- Takes the belt drive from a motor to a track's drive shaft, inside the hull of a tracked robot.
- Datum: the inner end of the fixed bearing barrel, on the shaft's axis; outboard is positive.
- Barrel: 34 mm outside. Bearing centres at +7.5 and +53.5.
- Shaft: 12 mm, ends at -15.5, with a 4 x 4 x 10 key centred at -8.5. A collar on the shaft gives a stop face at -1.5.
- Belt: 3 mm GT, 9 mm wide, centred at +36, from a 15-tooth pinion 93 mm away. The shaft turns at a fifth of the motor's speed.
- A fixed ring of 58 mm outside begins at +45.5.
- Torque 1.66 N m, 3.4 N m for seconds, both ways; 550 rpm.
- It must come off inboard with hand tools.
- Dry, occasionally damp. Ten a year.

The belt runs outboard of the shaft's end, over the bearing barrel, so a flat pulley can't reach it. I make it a bell: a hub on the shaft's end and a cup back over the barrel to a toothed rim. The belt's pull then falls between the two bearings, which share it.

A fifth of the speed from 15 teeth asks for 75, on a rim 70.9 mm across. The rim is 9.5 mm wide for the 9 mm belt and ends 4.75 mm short of the fixed ring. The cup's 39 mm bore clears the barrel by 2.5 mm all round.

The hub is 26 mm across and 14 long. At 3.4 N m the key sees 3.4/0.006 = 570 N, about 63 N/mm² on its flank, which 6061 carries easily. An M4 set screw over the key holds the pulley endwise and lets it slide off inboard.

It is turned from bar; the grooves are milled and the keyway broached.

The part in build123d (millimetres):

```python
"""Pulley. A bell that reaches over the bearing barrel, so that the belt pulls between the two bearings.
z points outboard; the brief's datum, the barrel's inner end, is at z = 56.5."""

from math import pi
from build123d import *

SHAFT_D = 12
BEARINGS_X = (60, 106)
SHAFT_CLIP = (11.5, 1)
COLLAR_L = 4
PULLEY_HUB = (26, 14)
PULLEY_WEB = 3
PULLEY_CUP = (43, 39)
PULLEY_RIM_BORE = 62
PULLEY_FACE = 9.5
BELT_X = 92.5
PULLEY_X = BEARINGS_X[0] - SHAFT_CLIP[1] - COLLAR_L - PULLEY_HUB[1]
KEY = (4, 10)
KEYWAY_DEPTH = (2.5, 1.8)
SET_SCREW_X = PULLEY_X + 6
SET_SCREW = (4, 6)
BELT_PITCH = 3
CORD = 0.38
GROOVE = (2.1, 1.2)
PINION_TEETH, PULLEY_TEETH = 15, 75
PINION_R, PULLEY_R = (n * BELT_PITCH / 2 / pi for n in (PINION_TEETH, PULLEY_TEETH))
LOW = (Align.CENTER, Align.CENTER, Align.MIN)


def half_section(*points):
    """Radius and height of each corner of a round piece."""
    with BuildSketch(Plane.XZ, mode=Mode.PRIVATE) as section:
        Polygon(*points, align=None)
    return section.sketch


def stepped(start, *steps):
    """Half section of a shaft or a bore that begins at start: diameter and end of each step."""
    points = [(0, start)]
    for d, end in steps:
        points += [(d / 2, points[-1][1]), (d / 2, end)]
    return half_section(*points, (0, points[-1][1]))


def rims(part, *circles):
    """The round edges about z of the given diameters and heights."""
    return [e for e in part.edges().filter_by(GeomType.CIRCLE) for d, z in circles
            if abs(e.radius - d / 2) < 0.005 and (e.arc_center - Vector(0, 0, z)).length < 0.005]


def belt_grooves(teeth):
    with BuildSketch(mode=Mode.PRIVATE) as grooves:
        with PolarLocations(teeth * BELT_PITCH / 2 / pi - CORD - GROOVE[1], teeth, 90):
            SlotOverall(2 * GROOVE[0], GROOVE[0], align=(Align.MIN, Align.CENTER))
    return grooves.sketch


floor, teeth, end = PULLEY_X + PULLEY_HUB[1], BELT_X - PULLEY_FACE / 2, BELT_X + PULLEY_FACE / 2
with BuildPart() as pulley:
    revolve(stepped(PULLEY_X, (PULLEY_HUB[0], floor - PULLEY_WEB), (PULLEY_CUP[0], teeth), (2 * (PULLEY_R - CORD), end)))
    revolve(stepped(PULLEY_X, (SHAFT_D, floor), (PULLEY_CUP[1], teeth + PULLEY_WEB), (PULLEY_RIM_BORE, end)), mode=Mode.SUBTRACT)
    chamfer(rims(pulley, (SHAFT_D, floor), (PULLEY_HUB[0], PULLEY_X)), 0.5)
    extrude(Plane.XY.offset(teeth) * belt_grooves(PULLEY_TEETH), PULLEY_FACE, mode=Mode.SUBTRACT)
    with Locations((0, 0, PULLEY_X)):
        Box(KEY[0], SHAFT_D / 2 + KEYWAY_DEPTH[1], PULLEY_HUB[1], align=(Align.CENTER, Align.MIN, Align.MIN), mode=Mode.SUBTRACT)
    with Locations(Plane.ZX * Pos(SET_SCREW_X, 0)):
        Cylinder(SET_SCREW[0] / 2, PULLEY_HUB[0], align=LOW, mode=Mode.SUBTRACT)

result = pulley.part
```
